An air-cooled vacuum pump needs a housing that joins motor to pump and sends the fan's air out at the left. Millimetres from the rotor axis at the pump shield's seat: x right, y toward the motor, z up.
- Shield: 156 mm spigot, four M8 on a 178 circle. The cylinder's finned end, 232 across, stands before it and sends its warm air in.
- Fan: 248 across, y 12 to 50, fitted after the housing.
- Motor, 31 kg: face at y 133, spigot 180, four M12 on a 215 circle; 26.5 N m.
- Side covers at x ±141: M6 at y −21/79, z −164/140.
- Exhaust cooler at the left, fins from y 25 to 113: M8 at y 19, z −101/77/125, and y 119, z −149/−101/77.
- Rear feet: M8 at x ±105, y 109, z −190.
- The deburring barrel takes 300 mm; nobody files by hand.
- 2,000 a year.

Shield and motor each need an end wall, so the housing is closed at both ends and its hollow takes a sand core. A pressure die can't hold one; I use gravity die casting in A356, and mill and bore the seats.

The front is dished 75 mm deep. Its 244 mm mouth takes in the cylinder's end with 6 mm all round, and its 9 mm floor brings the 156 mm eye to within 3 mm of the fan's blades. The shield's screws are countersunk there, because an 8 mm head would hit them.

The window at the right is about 256 mm high, so the 248 mm fan passes through it. At the left, air leaves by two windows 156 mm high. A wall standing out 66 mm between them parts the cooler's air from the free outlet.

Sides are 12 mm thick for the threads, roof and floor 7. At 370 mm high the housing doesn't fit the barrel, so the mill chamfers the edges of its faces and bores by 0.5 mm. The outer edges of both ends aren't enough: the dish's mouth, the bores and the front of the feet's seats would stay sharp, so they are chamfered too. The seats' sides meet the underside at 129° or more, nearly as blunt as a chamfer's own 135°, and stay plain.

The part in CadQuery (millimetres):

```python
"""Fan housing. Its front face is at y = 0, 75 mm before the shield's seat; x and z run from the rotor axis."""

from math import cos, radians, sin, sqrt, tan
import cadquery as cq

CLEAR = {5: 5.5, 6: 6.6, 8: 9}
CSK_D = 18  # countersink for ISO 10642 M8
DRAFT = 1
EDGE_BREAK = 0.5
STOCK = 1.5
AXIS_Z = 220
ARCH_Z = 208
BODY_L = 264
CYL_Y = 56
CYL_L = 240
FLANGE_D = 198
BOLT_TAP = 15
FOOT_D = 40
FOOT_H = 30
REAR_FEET, SOLE_FROM, SOLE_L = [(side * 105, 449) for side in (-1, 1)], 84, 45
POST_R = 89
POST_H = 44
SPIGOT_D = 156
HOUSING_Y, HOUSING_L, HOUSING_W, HOUSING_H, ARCH_R = BODY_L + 1, 208, 282, 370, 1060
ROOF_T, END_T, SIDE_T, DISH_D, DISH_DEEP = 7, 9, 12, 244, CYL_Y + CYL_L + POST_H - HOUSING_Y
AIR_WINDOW_H, FAN_WINDOW_H, GUIDE_Y, GUIDE_OUT = 156, 256, 95, 66
BOX_SCREWS = (100, 304)
COOLER_Y = 409
COOLER_H = 240
HEADER_MID = 68
HEADER_HOLES = [(18, 31), (118, 31), (118, -17)]  # three M8 through the block at each end of the cooler bear a pipe fitter's wrench
MOTOR_SPIGOT = 180
MOTOR_BOLT_R = 107.5
MOTOR_SEAT = MOTOR_SPIGOT + 0.1


def slope(length, angle=DRAFT):
    return length * tan(radians(angle))


def ring(radius, count, start=0):
    return [(radius * cos(radians(start + i * 360 / count)), radius * sin(radians(start + i * 360 / count))) for i in range(count)]


def facing(way, x=0, y=0, z=0):
    """A workplane whose z looks to the front, back, left, right or up."""
    x_dir, z_dir = {"front": ((1, 0, 0), (0, -1, 0)), "back": ((1, 0, 0), (0, 1, 0)), "left": ((0, -1, 0), (-1, 0, 0)),
                    "right": ((0, 1, 0), (1, 0, 0)), "up": ((1, 0, 0), (0, 0, 1))}[way]
    return cq.Workplane(cq.Plane((x, y, z), x_dir, z_dir))


def pad(plane, size, radius, length):
    """A rounded block, narrowing away from the workplane."""
    outline = cq.Sketch().rect(*size).vertices().fillet(radius)
    return plane.placeSketch(outline).extrude(length, taper=DRAFT)


def boss(plane, d, length, draft=DRAFT):
    """A round boss that is d across at its tip."""
    return plane.circle(d / 2 + slope(length, draft)).extrude(length, taper=draft)


POSTS = ring(POST_R, 4, 45)
MOTOR_BOLTS = ring(MOTOR_BOLT_R, 4, 45)
HEADER_SCREWS = [(side * (HEADER_MID - y), side * (z - COOLER_H / 2)) for side in (1, -1) for y, z in HEADER_HOLES]


def arch(plane, height, radius, width):
    """The outline between two like arcs."""
    x = width / 2
    y = height / 2 - radius + sqrt(radius**2 - x**2)
    return (
        plane.moveTo(-x, -y)
        .threePointArc((0, -height / 2), (x, -y))
        .lineTo(x, y)
        .threePointArc((0, height / 2), (-x, y))
        .close()
    )


half, drop, back = HOUSING_W / 2, ARCH_Z - AXIS_Z, HOUSING_L - END_T

# The sand core, as far as the side faces
room = (
    arch(facing("back", 0, END_T, drop), HOUSING_H - 2 * ROOF_T, ARCH_R, HOUSING_W - 2 * SIDE_T)
    .extrude(back - END_T)
    .edges("|Y")
    .fillet(6)
    .cut(boss(facing("back"), DISH_D + 2 * ROOF_T - 2, DISH_DEEP + END_T))
    .cut(boss(facing("front", y=back).pushPoints(MOTOR_BOLTS), 26, 11, 10))
    .cut(boss(facing("up", y=-HOUSING_Y, z=FOOT_H - AXIS_Z - 8).pushPoints(REAR_FEET), FOOT_D + 12, 19, 10))
)

# Room for the cylinder's end
dish = boss(facing("back"), DISH_D - 2, DISH_DEEP - STOCK).faces(">Y").edges().fillet(4)

housing = (
    arch(facing("back", z=drop), HOUSING_H, ARCH_R, HOUSING_W)
    .extrude(HOUSING_L)
    .union(pad(facing("left", -half, GUIDE_Y, drop), (ROOF_T, AIR_WINDOW_H - 4), 3, GUIDE_OUT))  # parts the cooler's air from the free outlet
    .cut(room)
)

windows = [("left", SIDE_T - half, drop, END_T, GUIDE_Y - 6, AIR_WINDOW_H), ("left", SIDE_T - half, drop, GUIDE_Y + 6, back, AIR_WINDOW_H),
           ("right", half - SIDE_T, 0, END_T, back, FAN_WINDOW_H)]
for way, x, z, y0, y1, high in windows:
    housing = housing.cut(pad(facing(way, x, (y0 + y1) / 2, z), (y1 - y0, high), 8, SIDE_T + 1))

housing = (
    housing.cut(dish)
    .copyWorkplane(facing("front"))
    .hole(FLANGE_D, DISH_DEEP)
    .copyWorkplane(facing("front"))
    .hole(SPIGOT_D, DISH_DEEP + END_T)
    .copyWorkplane(facing("back", y=DISH_DEEP + END_T))
    .pushPoints(POSTS)
    .cskHole(CLEAR[8], CSK_D, 90, depth=END_T)
    .copyWorkplane(facing("back", y=HOUSING_L))
    .hole(MOTOR_SEAT, END_T)  # IEC 60072 flange FF215
    .copyWorkplane(facing("back", y=HOUSING_L))
    .pushPoints(MOTOR_BOLTS)
    .hole(12, 22)
)
for way, x in (("left", -half), ("right", half)):
    housing = housing.copyWorkplane(facing(way, x, HOUSING_L / 2, drop)).rarray(*BOX_SCREWS, 2, 2).hole(6, SIDE_T)
housing = housing.copyWorkplane(facing("left", -half, COOLER_Y - HOUSING_Y, drop)).pushPoints(HEADER_SCREWS).hole(8, SIDE_T)

soles = [(side * (SOLE_FROM + FOOT_D), AXIS_Z - FOOT_H / 2) for side in (-1, 1)]
housing = housing.cut(
    facing("back", y=HOUSING_L).pushPoints(soles).rect(2 * FOOT_D + 20, FOOT_H).extrude(-SOLE_L).edges("|Y").fillet(10)
)

rims = [face.outerWire() for face in housing.faces("<Y or >Y").vals()]
housing = housing.newObject(rims).edges().chamfer(EDGE_BREAK)

# Cones chamfer the dish's mouth and the bores: diameter, y of the edge, and the way into the metal
bores = [(DISH_D - 2 + 2 * slope(DISH_DEEP - STOCK), 0, 1), (FLANGE_D, DISH_DEEP - STOCK, 1), (SPIGOT_D, DISH_DEEP, 1),
         (SPIGOT_D, DISH_DEEP + END_T, -1), (MOTOR_SEAT, back, 1), (MOTOR_SEAT, HOUSING_L, -1)]
for d, y, way in bores:
    start, axis = cq.Vector(0, y - way * EDGE_BREAK, 0), cq.Vector(0, way, 0)
    housing = housing.cut(cq.Solid.makeCone(d / 2 + 2 * EDGE_BREAK, d / 2 - EDGE_BREAK, 3 * EDGE_BREAK, start, axis))

# The front of the feet's seats is chamfered along the underside's arc
underside = facing("back", z=drop - HOUSING_H / 2 + ARCH_R).circle(ARCH_R + 1).extrude(HOUSING_L - SOLE_L).edges(">Y").chamfer(1 + EDGE_BREAK)
housing = housing.cut(
    facing("back", y=HOUSING_L - SOLE_L).pushPoints(soles).rect(2 * FOOT_D + 20, FOOT_H).extrude(-2 * EDGE_BREAK).edges("|Y").fillet(10).cut(underside)
)
housing = housing.cut(facing("up", y=-HOUSING_Y, z=FOOT_H - AXIS_Z).pushPoints(REAR_FEET).circle(4).extrude(BOLT_TAP))

result = housing
```
